- An axle for one guide roller of a lift carriage. It also holds the block that takes side thrust.
- Stands on a 15 mm cheek plate with a 25 mm hole. The cheek's far side must stay flush.
- Roller: bore 45, inner ring 32 wide and 72 across its ribs, tyre 100. The inner ring starts 10 from the cheek.
- Side block: M30 × 1.5 stem, with an M6 lock screw through its middle. It faces a channel's web, 57 from the cheek.
- Loads: 31 kN across the axle, 37 at overload, and 20 kN along it toward the cheek.
- The roller must be replaceable.
- 120 a year.

One turned piece does both jobs. A 24.8 mm spigot, 14 long, centres it in the cheek and stops 1 mm short of the far side. A foot 62 across and 10 thick backs the roller's inner ring, and leaves room for the weld beside the turning tyre.

The journal is 44.98, a sliding fit in the roller. A groove for a standard 45 mm circlip starts right at the ring's outer face, so the roller comes off without cutting anything.

At the journal's root the overload gives 37 kN × 16 mm = 592 N m on 8.9 cm³, or 66 MPa. Weldable S355 carries that without hardening.

The end is threaded M30 × 1.5, 26 deep, for the side block. M6 continues below it for the lock screw. The wall between circlip groove and thread is still 6 mm. It is turned from bar in two chuckings.

The model, in CadQuery:

```python
"""Guide lug. A roller's axle, welded to the cheek at z = 0; its end takes a slide block and that block's lock screw"""

import math
import cadquery as cq

G14, G34 = 13.157, 26.441  # G 1/4 and G 3/4 ports, ISO 228
PITCH = {4: 0.7, 5: 0.8, 6: 1, 8: 1.25, 10: 1.5, 12: 1.75, 16: 2, 20: 2.5, 24: 3, G14: 1.337, G34: 1.814}
TAP_DRILL = {4: 3.3, 5: 4.2, 6: 5, 8: 6.8, 10: 8.5, 12: 10.2, 16: 14, 20: 17.5, G14: 11.8}
CIRCLIP = {20: (19, 1.3, 1.2, 2.6, 4, 2), 45: (42.5, 1.85, 1.75, 4.7, 6.7, 2.5)}  # DIN 471: groove, its width, ring, back, lugs, their holes
POINT = 0.3  # height of a drill's point over its diameter
LEAD_IN = 1
SHEET_PLAY = 0.2
ROLLER_BORE = 45
ROLLER_W = 32
LUG_SPIGOT, LUG_FOOT, LUG_L, LUG_FIT, LUG_BORE, LUG_THREAD, LOCK_THREAD = (25, 14), (62, 10), 49, 0.02, 31, 26, 18
LUG_GROOVE = LUG_FOOT[1] + ROLLER_W
PAD_THREAD = (30, 1.5)


def revolved(*points):
    return cq.Workplane("XZ").polyline(points).close().revolve(360, (0, 0), (0, 1))


def drilled(d, depth):
    """A drilled hole down from z = 0, with its point."""
    return revolved((0, 0), (0, -depth - POINT * d), (d / 2, -depth), (d / 2, 0))


def core_depth(d, thread):
    return math.ceil(thread + 3 * PITCH[d])


def tapped(d, thread):
    """A blind tapped hole down from z = 0."""
    return drilled(TAP_DRILL[d], core_depth(d, thread)).union(cq.Workplane("XY").circle(d / 2).extrude(-thread))


spigot, foot, journal, (groove, wide, *_) = (LUG_SPIGOT[0] - SHEET_PLAY) / 2, LUG_FOOT[0] / 2, (ROLLER_BORE - LUG_FIT) / 2, CIRCLIP[ROLLER_BORE]
lug = revolved((0, -LUG_SPIGOT[1]), (spigot, -LUG_SPIGOT[1]), (spigot, 0), (foot, 0), (foot, LUG_FOOT[1]), (journal, LUG_FOOT[1]), (journal, LUG_GROOVE),
               (groove / 2, LUG_GROOVE), (groove / 2, LUG_GROOVE + wide), (journal, LUG_GROOVE + wide), (journal, LUG_L), (0, LUG_L))
lug = lug.faces("<Z or >Z").edges().chamfer(LEAD_IN)
lug = (
    lug.faces(">Z").workplane(origin=(0, 0, LUG_L)).hole(PAD_THREAD[0] - PAD_THREAD[1], LUG_BORE)
    .faces(">Z").workplane(origin=(0, 0, LUG_L)).hole(PAD_THREAD[0], LUG_THREAD)
    .cut(tapped(6, LOCK_THREAD).translate((0, 0, LUG_L - LUG_BORE)))
)

result = lug
```
